Unused card slots at the back of a computer have to be closed, and the user must be able to take each closure off with one screw and put it back. There are seven in a computer, so 21,000 a year.

Take as datum the corner where the wall's inner face (y = 0) meets the screw shelf (x = 0), at the slot's middle height (z = 0); y points out of the case. The opening runs from x = -106 to -14 and is 14 mm high. The closure lies on the inner face. At the far end, from x = -118 to -114, a strap on the wall leaves a pocket 12 mm wide and 1 mm deep. The shelf has an M3 thread at y = 5.08, z = -7.3, for a 5.6 mm screw head. Slots repeat every 20.32 mm. The only load is handling. Indoor air, bare metal contact for earthing.

At 21,000 a year a progressive die pays, so the blank is a plain strip part: 0.8 mm DC01 steel with one bend, nickel plated 5 um so that it resists rust and still conducts.

The body is 18.4 mm wide. It laps the 14 mm opening by 2.2 mm above and below and leaves 1.9 mm to the next blank. At the far end it tapers to a tongue 10.2 mm wide and 7.3 mm long, which slips into the pocket. One screw then holds the other end.

The flange on the shelf is 11.4 mm deep. The thread lies 7.3 mm below the slot's middle, too near the edge of a centred flange for the screw head. So the strip jogs 3 mm down just before the bend, which leaves 4.9 mm from the hole's centre to the edge. The hole is 4.42 mm, loose enough for the tongue and the screw both to find their places.

The model, in FreeCAD:

```python
"""Slot blank. About the middle of the corner that it lies over."""

import math

import FreeCAD as App
import Part
from FreeCAD import Vector

R = 1
BLANK_T, BLANK_L, BLANK_W, BLANK_TIP, BLANK_TIP_L, BLANK_FLANGE, BLANK_JOG = 0.8, 120, 18.4, 10.2, 7.3, 11.4, 3  # PCI bracket
BLANK_SCREW_Y = 5.08
BLANK_SCREW_Z = -7.3
BLANK_HOLE = 4.42

half, tip, shoulder = BLANK_W / 2, BLANK_TIP / 2, -BLANK_L + BLANK_TIP_L

z = -BLANK_JOG - half
outer = (R + BLANK_T) * math.sqrt(0.5)
inner = R * math.sqrt(0.5)
flange_wire = Part.Wire([
    Part.makeLine(Vector(-4, -BLANK_T, z), Vector(-R, -BLANK_T, z)),
    Part.Arc(Vector(-R, -BLANK_T, z), Vector(-R + outer, R - outer, z), Vector(BLANK_T, R, z)).toShape(),
    Part.makeLine(Vector(BLANK_T, R, z), Vector(BLANK_T, BLANK_FLANGE, z)),
    Part.makeLine(Vector(BLANK_T, BLANK_FLANGE, z), Vector(0, BLANK_FLANGE, z)),
    Part.makeLine(Vector(0, BLANK_FLANGE, z), Vector(0, R, z)),
    Part.Arc(Vector(0, R, z), Vector(-R + inner, R - inner, z), Vector(-R, 0, z)).toShape(),
    Part.makeLine(Vector(-R, 0, z), Vector(-4, 0, z)),
    Part.makeLine(Vector(-4, 0, z), Vector(-4, -BLANK_T, z)),
])
flange = Part.Face(flange_wire).extrude(Vector(0, 0, BLANK_W))

blade_points = [
    (-BLANK_L, -tip), (shoulder, -tip), (shoulder + half - tip, -half), (-7, -half), (-4, -half - BLANK_JOG),
    (-4, half - BLANK_JOG), (-7, half), (shoulder + half - tip, half), (shoulder, tip), (-BLANK_L, tip),
    (-BLANK_L, -tip),
]
blade_wire = Part.makePolygon([Vector(px, 0, pz) for px, pz in blade_points])
blade = Part.Face(blade_wire).extrude(Vector(0, -BLANK_T, 0))

screw_hole = Part.makeCylinder(BLANK_HOLE / 2, BLANK_T, Vector(0, BLANK_SCREW_Y, BLANK_SCREW_Z), Vector(1, 0, 0))

result = flange.fuse(blade).cut(screw_hole).removeSplitter()
Part.show(result)
```
